Water for a toy robot is kept in two upright canisters, and each needs a lid that a child fills through and a parent pulls off by hand for rinsing; 200,000 a year. From the canister's rim downward its mouth is 31.0 mm wide between 4.0 and 6.9 mm and slightly wider above, its outside is 34 mm across, and the seal is a bought O-ring, 27 × 2 mm; a soft plug with a 9.5 mm shank, gripping over 2.9 mm under a 14.8 mm head, closes the filling hole. The lid must stay tight when the robot falls over, with about 70 mm of water pressing on it, and must keep within 20 mm of the canister's axis.

Seventy millimetres of water press on the mouth with only 0.7 kPa × 755 mm² = 0.5 N, so the O-ring's friction can hold the lid as well as seal it. A thread would need an unscrewing core and more of a child's patience.

The ring sits in a groove 27.8 mm across and 2.7 mm wide. In the 31.0 mm mouth that leaves 1.6 mm for a 2 mm cord, a squeeze of 20 %. Two slides form the groove, and two flats on its lower wall leave room for the core beside them.

The lid is ABS. A skirt, 37.4 mm across, reaches 3.5 mm down over the rim and sheds splashes. The filling hole is 9.0 mm wide over 2.9 mm, so the plug's shank is squeezed by 0.25 mm all round. Six blocks on the dome give wet fingers a grip.

The model, in OpenSCAD:

```openscad
// Canister cap. The O-ring in the groove of its spigot seals in the canister's mouth, and holds it there.

$fn = 180;
eps = 0.01;

LAND = 2.9;  // the straight part of a seat, which grips and has no draft
SQUEEZE = 0.2;  // of every O-ring's cord
CANISTER_R = 17.0;
CAP_RING = [27.8, 2.0];
FILLER_D = 9.0;
CAP_HEIGHT = 12.6;
CAP_GROOVE = [-4.0, -6.7];  // of the cap's O-ring, below its skirt

// The bore that squeezes an O-ring, given as [inside diameter, cord], on its shaft.
function gland(ring) = ring[0] + 2 * ring[1] * (1 - SQUEEZE);

r = CANISTER_R + 0.15;
spigot = CAP_RING[0] / 2;
land = gland(CAP_RING) / 2 - 0.2;
top = CAP_GROOVE[0];
bottom = CAP_GROOVE[1];
end = bottom - 1.4;

rib_top = 11;
rib_bottom = 8.8;
rib_r = 0.6;
rib_draft = 3;

function xy(p) = [p[0], p[1]];
function unit(v) = v / norm(v);

// The arc of radius r that rounds corner p between its neighbours a and b.
function arc(a, p, b, r) =
    let (
        u = unit(a - p),
        v = unit(b - p),
        half = acos(u * v) / 2,
        run = r / tan(half),
        centre = p + unit(u + v) * r / sin(half),
        from = p + u * run - centre,
        to = p + v * run - centre,
        start = atan2(from[1], from[0]),
        sweep = atan2(cross(from, to), from * to),
        n = ceil($fn * abs(sweep) / 360)
    )
    [for (i = [0:n]) centre + r * [cos(start + sweep * i / n), sin(start + sweep * i / n)]];

// An outline of [x, y] corners, or [x, y, radius] where they are rounded.
function rounded(points) =
    let (n = len(points))
    [for (k = [0:n - 1])
        let (p = points[k])
        each len(p) > 2
            ? arc(xy(points[(k + n - 1) % n]), xy(p), xy(points[(k + 1) % n]), p[2])
            : [p]];

module body() {
    rotate_extrude()
        polygon(rounded([
            [r + 0.45, -3.5], [r + 1.55, -3.5], [r + 1.45, 3, 0.8], [r - 0.45, 3.2], [14.5, 9.6, 9], [8.6, 10.6],
            [8.4, CAP_HEIGHT, 0.6], [FILLER_D / 2, CAP_HEIGHT], [FILLER_D / 2, CAP_HEIGHT - LAND], [FILLER_D / 2 - 0.05, 8],
            [6.4, 8], [6.5, 8.9],
            [12.2, 8, 5], [12.5, 3], [12.65, end], [land - 0.5, end], [land - 0.05, end + 0.5], [land - 0.05, bottom],
            [spigot, bottom], [spigot, top], [land, top], [land + 0.06, 0], [r + 0.38, 0]
        ]));
}

module rib() {
    height = rib_top - rib_bottom;
    hull()
        for (x = [8 + rib_r, 12.8 - rib_r], y = [-1.5 + rib_r, 1.5 - rib_r])
            translate([x, y, rib_bottom])
                cylinder(h = height, r1 = rib_r + height * tan(rib_draft), r2 = rib_r);
}

union() {
    difference() {
        body();
        // two flats on the groove's lower wall leave room for the core beside the slides
        for (turn = [0, 180])
            rotate([0, 0, turn])
                translate([-10, spigot + 0.1, end - eps])
                    cube([20, land - spigot + 0.9, bottom + 0.5 - end + eps]);
    }
    for (k = [0:5])
        rotate([0, 0, 60 * k])
            rib();
}
```
